A pair of free-running floor wheels sits on one 20 mm steel axle under a load platform. You're designing the piece that keeps each wheel from wandering outwards. From the middle plane, the wheel hub's outer face is at 142 mm and the bracket's inner face at 155.5. The hub is nylon, 38 mm across; the bracket is painted aluminium with a 20.5 mm hole. Leave about 0.5 mm of end play.

The wheel turns against it, wet and gritty, and nobody will grease it. When the machine is dragged round a corner with its load, one wheel can push sideways with 1.1 kN. Quantity: 400 a year.

The piece rubs, dry and wet, so I make it of acetal, which needs no grease, doesn't rust and is gentle on the bracket's paint. The gap is 13.5 mm; a length of 13.0 leaves the play.

The bore is 20.2, loose on the axle, so it can turn with the wheel or stand still. An outside diameter of 28 stays within the hub's 38. After 0.5 mm chamfers, the end face runs from 21.2 to 27 mm, which is 220 mm² and clears the edge of the bracket's hole. The sideways push makes 5 MPa on it, little for acetal.

At 400 a year a mould isn't worth having: it's turned and parted from rod.

CAD program (build123d, mm):

```python
"""Wheel spacer."""

import math
from build123d import *

RAIL_W = 30
RAIL_OUT = 185.5
RAIL_IN = RAIL_OUT - RAIL_W
FLOOR_WHEEL_Y = 120
FLOOR_HUB_L = 44
FLOOR_AXLE_D = 20
FLOOR_AXLE_PLAY = 0.5


def sin(a):
    return math.sin(math.radians(a))


def tan(a):
    return math.tan(math.radians(a))


def corner(a, b, c, r):
    """Start, middle and end of the arc that rounds the corner b."""
    u, v = (a - b).normalized(), (c - b).normalized()
    half = u.get_angle(v) / 2
    return b + u * (r / tan(half)), b + (u + v).normalized() * (r / sin(half) - r), b + v * (r / tan(half))


def chain(stops, closed):
    """Edges through single points and three-point arcs."""
    edges = []
    for k, stop in enumerate(stops):
        if len(stop) == 3:
            edges.append(Edge.make_three_point_arc(*stop))
        after = stops[(k + 1) % len(stops)][0]
        if (closed or k < len(stops) - 1) and (after - stop[-1]).length > 1e-6:
            edges.append(Edge.make_line(stop[-1], after))
    return Wire(edges)


def outline(points):
    """A face through corners (x, y) or (x, y, radius)."""
    if sum(a[0] * b[1] - b[0] * a[1] for a, b in zip(points, points[1:] + points[:1])) < 0:
        points = points[::-1]
    v = [Vector(*p[:2]) for p in points]
    return Face(chain([corner(v[k - 1], v[k], v[(k + 1) % len(v)], p[2]) if len(p) > 2 else (v[k],) for k, p in enumerate(points)], True))


def ring_profile(od, bore, length, c=0.5):
    r, b = od / 2, bore / 2
    return [(b + c, 0), (r - c, 0), (r, c), (r, length - c), (r - c, length), (b + c, length), (b, length - c), (b, c)]


FLOOR_HUB_Y = (FLOOR_WHEEL_Y - FLOOR_HUB_L / 2, FLOOR_WHEEL_Y + FLOOR_HUB_L / 2)
SPACER_L = RAIL_IN - FLOOR_HUB_Y[1] - FLOOR_AXLE_PLAY


def wheel_spacer_profile():
    return ring_profile(28, FLOOR_AXLE_D + 0.2, SPACER_L)


profile = wheel_spacer_profile()

with BuildPart() as part:
    with BuildSketch(Plane.XZ):
        add(outline(profile))
    revolve(axis=Axis.Z)

result = part.part
```
